Please design the seat for a worm gearbox on top of a lifting column. The gearbox drives a vertical screw; the screw's axis is the datum.

Underneath is a flat steel flange, 180 mm across, with four M10 threads at ±66 mm by ±33 mm, 22 mm deep. A lock nut on the screw, 90 mm across, stands 23 mm above this flange. It is set and locked before your part goes on, and must turn freely inside it. The screw's 60 mm thread ends 3 mm above the nut.

The gearbox has a flat foot, 200 x 260 mm, whose middle lies 25 mm off the axis along the longer side. Its four M10 bolts sit at ±82 mm, and at 137 and −87 mm along that side; they reach 20 mm below the foot. Its hollow shaft starts 2 mm above the foot, in a 64 mm opening. The gearbox and motor weigh about 75 kg and react 450 N m. The screw's pull doesn't pass through here. Indoor use, four a year.

The lock nut and the end of the screw's thread decide the thickness. The nut stands 23 mm high, and a 25.4 mm stock plate puts the gearbox 2.4 mm above it. The thread ends at 26 mm, which is 0.6 mm inside the gearbox's opening and 1.4 mm short of its hollow shaft. A 100 mm bore leaves 5 mm all round, so the plate drops over the finished nut.

The outline copies the gearbox's foot, 200 x 260 mm, set 25 mm off the bore. It is plasma-cut from S355, then counterbored and tapped on the mill, and zinc-plated.

Four M10 screws hold it to the flange. Their heads sit in 11 mm deep counterbores, 1 mm below the surface, because the gearbox covers them. They share 450 N m at a radius of 74 mm, about 1.5 kN each. The gearbox's own bolts go into M10 threads right through the plate, which take their full 20 mm.

The model, in FreeCAD:

```python
"""Gear plate."""

import FreeCAD as App
import Part
from FreeCAD import Vector


def grid(xs, ys):
    return [(x, y) for x in xs for y in ys]


def pair(size):
    return -size, size


CLEAR = {3: 3.4, 4: 4.5, 5: 5.5, 6: 6.6, 8: 9, 10: 11, 12: 13.5, 16: 17.5, 20: 22, 24: 25}
SINK = {3: 6.5, 4: 8, 6: 11, 10: 18, 12: 20, 16: 26}
GEAR_PLATE_T, GEAR_PLATE_BORE, GEAR_PLATE_SCREWS = 25.4, 100, grid(pair(66), pair(33))
LIFT_BOX = (200, 260, 130)
LIFT_BOX_Y = 25
LIFT_BOX_SCREWS = [(x, LIFT_BOX_Y + y) for x, y in grid(pair(82), pair(112))]


def holes(shape, top, points, d, depth):
    """Holes sunk into a face; a thread is a hole of its major diameter."""
    return shape.cut([Part.makeCylinder(d / 2, depth, Vector(x, y, top - depth)) for x, y in points])


def sunk_holes(shape, top, points, screw, sink, depth):
    """Counterbored holes for socket cap screws."""
    shape = holes(shape, top, points, CLEAR[screw], depth)
    return holes(shape, top, points, SINK[screw], sink)


def make_gear_plate():
    """It goes round the head nut once that is set and locked, and carries the gearbox."""
    length, width = LIFT_BOX[:2]
    part = Part.makeBox(length, width, GEAR_PLATE_T, Vector(-length / 2, LIFT_BOX_Y - width / 2, 0))
    part = part.makeFillet(6, [e for e in part.Edges if e.BoundBox.ZLength > GEAR_PLATE_T / 2])
    part = holes(part, GEAR_PLATE_T, [(0, 0)], GEAR_PLATE_BORE, GEAR_PLATE_T)
    part = sunk_holes(part, GEAR_PLATE_T, GEAR_PLATE_SCREWS, 10, 11, GEAR_PLATE_T)
    part = holes(part, GEAR_PLATE_T, LIFT_BOX_SCREWS, 10, GEAR_PLATE_T)
    return part.removeSplitter()


result = make_gear_plate()
Part.show(result)
```
